A 2.7 kg robot vacuum that hits furniture at 0.3 m/s needs the lower edge of its moving bumper, which guides the bumper and carries its sensor board; 100,000 are needed a year. From the robot's centre at floor level, front toward −y, the outer face must run from radius 158.5 at height 22 to radius 160 at height 30.85, round the front as far as y = 14; the upper bumper sits on it at height 31.15, with 2.4 mm holes at radius 154.3, 55° and 87° either side of the front, and the sensor board lies at height 42 with holes at (±69, −133). The bumper's window also ends at height 31.15, and the vestige of its gate, in the middle of that lower edge, needs 0.6 mm of room below it. Chassis posts of 6 mm at (±68, −120) rise from seats at height 21.9 to 12 mm washers at 24.5; the bumper must rest centred on them, move 3 mm back, and then be free by 1 mm sideways, while chassis ribs at x = ±17 and ±51 take the blow on a 156.5 mm arc centred at (0, 3).

The strip is a visible skin, a slide and a bracket, so I mould it in one piece of PC-ABS, which takes knocks.

The band is 2 mm thick at its foot and 2.6 at the top. Its inner radius at the foot is 156.5 mm, so it meets the chassis ribs after 3 mm and the blow goes there, not into the posts.

Two tabs, 15.5 mm wide and 2.2 thick, slide between seat and washer with 0.3 mm of room above. Each slot starts as a 6.3 mm round seat that centres the 6 mm post. It then widens by 1 mm to each side, so an oblique knock can shift the bumper. The slot's far end still has 0.3 mm left when the ribs stop the strip.

Hollow posts of 6.6 mm lift the sensor board to height 42. Four bosses with 1.8 mm pilots take thread-forming screws from above, out of sight.

The model, in FreeCAD:

```python
"""Bumper strip."""

import math
import FreeCAD as App
import Part
from FreeCAD import Vector

R = 160
HEIGHT = 70
Z_BAND = 22
Z_SEAM = 31
R_BAND = 158.5
SEAM = 0.3
BUMPER_END = 14
BUMP = 3
WALL = 2
STOUT = 2.6
DRAFT = 1
DEEP_DRAFT = 0.7
BORE_DRAFT = 0.55
PILOT = 2.4
BOSS = 6
SMALL_PILOT = 1.8
GATE_ROOM = 0.6                           # over the vestige of a gate
Z_LOW, Z_UP = Z_SEAM - SEAM / 2, Z_SEAM + SEAM / 2


def polar(at, length, angle):
    return at[0] + length * math.cos(math.radians(angle)), at[1] + length * math.sin(math.radians(angle))


def bearing_to(a, b):
    return math.degrees(math.atan2(b[1] - a[1], b[0] - a[0]))


TAB_AT, TAB, Z_TAB, SWAY = (68, -120), 15.5, 24.2, 1                      # SWAY: how far a knock on its flank moves the bumper aside and back
STRIP_SCREWS, R_STRIP_SCREW = (55, 87), 154.3
Z_EYE_BOARD = 42
EYE_BOARD_SCREW = (69, -133)


def narrowing(z0, z1, draft):
    return abs(z1 - z0) * math.tan(math.radians(draft))


def rect(x0, x1, y0, y1, z, inset=0):
    x0, x1, y0, y1 = x0 + inset, x1 - inset, y0 + inset, y1 - inset
    return Part.makePolygon([Vector(x0, y0, z), Vector(x1, y0, z), Vector(x1, y1, z), Vector(x0, y1, z), Vector(x0, y0, z)])


def hull(circles, z, inset=0):
    """The outline that wraps circles (x, y, radius), listed anticlockwise."""
    pairs = list(zip(circles, circles[1:] + circles[:1]))
    normals = [bearing_to(a, b) - math.degrees(math.acos((a[2] - b[2]) / math.dist(a[:2], b[:2]))) for a, b in pairs]
    edges = []
    for k, (a, b) in enumerate(pairs):
        turn = (normals[k] - normals[k - 1]) % 360
        arc = [Vector(*polar(a, a[2] - inset, normals[k - 1] + turn * f), z) for f in (0, 0.5, 1)]
        edges.append(Part.Arc(*arc).toShape())
        edges.append(Part.LineSegment(arc[2], Vector(*polar(b, b[2] - inset, normals[k]), z)).toShape())
    return Part.Wire(edges)


def drafted_rect(x0, x1, y0, y1, z0, z1, draft=DRAFT):
    """A block that has its full size at z0 and narrows by the draft toward z1."""
    return Part.makeLoft([rect(x0, x1, y0, y1, z0), rect(x0, x1, y0, y1, z1, narrowing(z0, z1, draft))], True, True)


def drafted_slot(a, b, width, z0, z1, draft=DRAFT):
    circles = [(*a, width / 2), (*b, width / 2)]
    return Part.makeLoft([hull(circles, z0), hull(circles, z1, narrowing(z0, z1, draft))], True, True)


def drafted_disc(d, at, z0, z1, draft=DRAFT):
    return Part.makeCone(d / 2, d / 2 - narrowing(z0, z1, draft), abs(z1 - z0), Vector(*at, z0), Vector(0, 0, z1 - z0))


def pilots(d, places, mouth, floor):
    """Cored holes for thread-forming screws."""
    return [drafted_disc(d, at, mouth, floor, BORE_DRAFT) for at in places]


def turned(profile):
    """A profile in (radius, z), turned about the z axis from +y."""
    points = [Vector(0, r, z) for r, z in profile]
    return Part.Face(Part.makePolygon(points + points[:1])).revolve(Vector(0, 0, 0), Vector(0, 0, 1), 360)


def both(solids):
    return solids + [solid.mirror(Vector(0, 0, 0), Vector(1, 0, 0)) for solid in solids]


def on_rim(radius, angle):
    """Angles on the rim count from the front toward +x."""
    return polar((0, 0), radius, angle - 90)


def ahead(y, z0, z1):
    return drafted_rect(-2 * R, 2 * R, -2 * R, y, z0, z1, DEEP_DRAFT)


PILOT_DEPTH = 9.5
CORE_GAP = 11.5
STRIP_SCREW_PLACES = [on_rim(R_STRIP_SCREW, side * a) for a in STRIP_SCREWS for side in (1, -1)]


def rim_lugs(reach, z0, z1):
    return [drafted_slot(on_rim(R_STRIP_SCREW, side * a), on_rim(R + 5, side * a), reach, z0, z1)
            for a in STRIP_SCREWS for side in (1, -1)]


def window_gate_relief():
    """In the strip's top edge, behind its outer face"""
    return drafted_rect(-6, 6, 0.6 - R, -R_BAND + WALL + 1, Z_LOW, Z_UP - GATE_ROOM - 0.1, 5)


middle = turned([(0, Z_BAND), (R_BAND - 1, Z_BAND), (R - 1, Z_LOW), (157.2, Z_LOW), (157.2, HEIGHT), (0, HEIGHT)])
x, y = TAB_AT
strip = turned([(R_BAND - WALL, Z_BAND), (R_BAND, Z_BAND), (R, Z_LOW), (R - STOUT, Z_LOW)])
strip = strip.common(ahead(BUMPER_END, Z_BAND - 1, Z_SEAM + 1))

# slotted tabs with the sensor board's posts, and the screw bosses
tab = [drafted_slot((x, y - 0.3), (x, -R), TAB, Z_BAND, Z_TAB),
       drafted_disc(BOSS + 0.6, EYE_BOARD_SCREW, Z_BAND + 1, Z_EYE_BOARD)]
strip = strip.fuse([solid.common(middle) for solid in both(tab) + rim_lugs(4.8, Z_BAND, Z_UP)]).removeSplitter()

r, near, far = BOSS / 2 + 0.15, y - 0.15, y - BUMP - 0.15
guide = hull([(x, near, r), (x - SWAY, near - SWAY, r), (x - SWAY, far, r), (x + SWAY, far, r), (x + SWAY, near - SWAY, r)], Z_BAND)     # it centres the bumper at rest, and frees it once it moves
holes = both([Part.Face(guide).extrude(Vector(0, 0, Z_TAB - Z_BAND))]
             + pilots(PILOT, [EYE_BOARD_SCREW], Z_EYE_BOARD, Z_EYE_BOARD - PILOT_DEPTH)
             + [drafted_disc(3.2, EYE_BOARD_SCREW, Z_BAND, Z_EYE_BOARD - CORE_GAP)])
holes += pilots(SMALL_PILOT, STRIP_SCREW_PLACES, Z_UP, Z_BAND + 1.6)
strip = strip.cut(holes + [window_gate_relief()]).removeSplitter()

result = strip
Part.show(result)
```
